On a robot's table, small parts lie on a tray from which a gripper picks them. Two upright blocks stand on it.

- Datum: the tray's middle on the table's surface; x right, y to the rear.
- Two M6 threads in the deck at (±123, 73), 3 mm below the table's surface and 10 mm deep.
- Blocks: footprint 21 x 50 mm, centred at (-30, 20) and (47, 20). Each has two M4 threads in its underside, 13 mm in front of and behind its centre.
- Small flat parts laid round the blocks must not slide off when the table is jolted.
- Nothing but the blocks may stand above the surface; the gripper sweeps close over it.
- The tray must not scratch parts or circuit boards.
- Room: 330 x 230 mm.
- Load: hand pressure, and a 160 N grip on a block. 40 a year.

Acetal doesn't scratch boards and slides well, so the tray is cut from 8 mm acetal sheet by laser, 310 x 210 mm, and then milled. Plain acetal insulates, though: rubbing charges it, and a discharge can ruin a circuit board. The sheet is therefore a static-dissipative grade of acetal, which the two M6 screws connect to the earthed deck. The deck's designer is asked to keep paint out of their two threads. The blocks' designer is asked for the same grade of acetal, since the gripper rubs the blocks; they are earthed through the tray that they stand on.

A round recess, 190 mm across and 1.5 mm deep, surrounds both blocks. Its rim stops parts that slide, yet is low enough for the gripper.

All screws are countersunk. The two M6 heads lie flush in the top at the rear corners, outside the recess. The M4 screws for the blocks come from below, where their heads must be flush too, or the tray would rock. Under the recess 6.5 mm of material remains, and the M4 heads sink only about 2.2 mm of it.

The gripper squeezes a block from both sides, so its 160 N cancel out in the block and the tray only steadies it. The underside has two notches, 2 mm deep, at the front edge.

The part in CadQuery (millimetres):

```python
"""Tray."""

import cadquery as cq

TRAY = (310, 210, 8)  # static-dissipative acetal, earthed by its M6 screws
TRAY_BLOCKS = ((-30, 20), (47, 20))
TRAY_DISH, FIXTURE_NOTCH, FIXTURE_NOTCH_IN = (190, 1.5), (60, 20, 2), 50  # a round recess in the tray; two notches under each fixture's front edge
FIXTURE_SCREW_IN = 32
THREADS = {2.5: (0.45, 2.7, 4.5), 3: (0.5, 3.4, 5.5), 4: (0.7, 4.5, 7), 5: (0.8, 5.5, 8.5), 6: (1, 6.6, 10), 8: (1.25, 9, 13), 10: (1.5, 11, 16), 12: (1.75, 13.5, 18)}


def countersink(m):
    """For ISO 10642 heads."""
    return THREADS[m][1], 2 * 1.12 * m, 90


def fixture_screws(size):
    return [(s * (size[0] / 2 - FIXTURE_SCREW_IN), size[1] / 2 - FIXTURE_SCREW_IN) for s in (-1, 1)]


# seen from below, where y is reversed
block_screws = lambda x, y: [(x, -(y + s * 13)) for s in (-1, 1)]
fixture_notches = lambda size: [(s * (size[0] / 2 - FIXTURE_NOTCH_IN), -size[1] / 2) for s in (-1, 1)]


notches = (
    cq.Workplane("XY")
    .pushPoints(fixture_notches(TRAY))
    .slot2D(*FIXTURE_NOTCH[:2])
    .extrude(FIXTURE_NOTCH[2])
)

tray = (
    cq.Workplane("XY")
    .box(*TRAY, centered=(True, True, False))
    .faces(">Z")
    .workplane(origin=(0, 0, 0))
    .hole(*TRAY_DISH)
    .cut(notches)
    .faces(">Z")
    .workplane(origin=(0, 0, 0))
    .pushPoints(fixture_screws(TRAY))
    .cskHole(*countersink(6))
    .faces("<Z")
    .workplane(origin=(0, 0, 0))
    .pushPoints([at for spot in TRAY_BLOCKS for at in block_screws(*spot)])
    .cskHole(*countersink(4))
)

result = tray
```
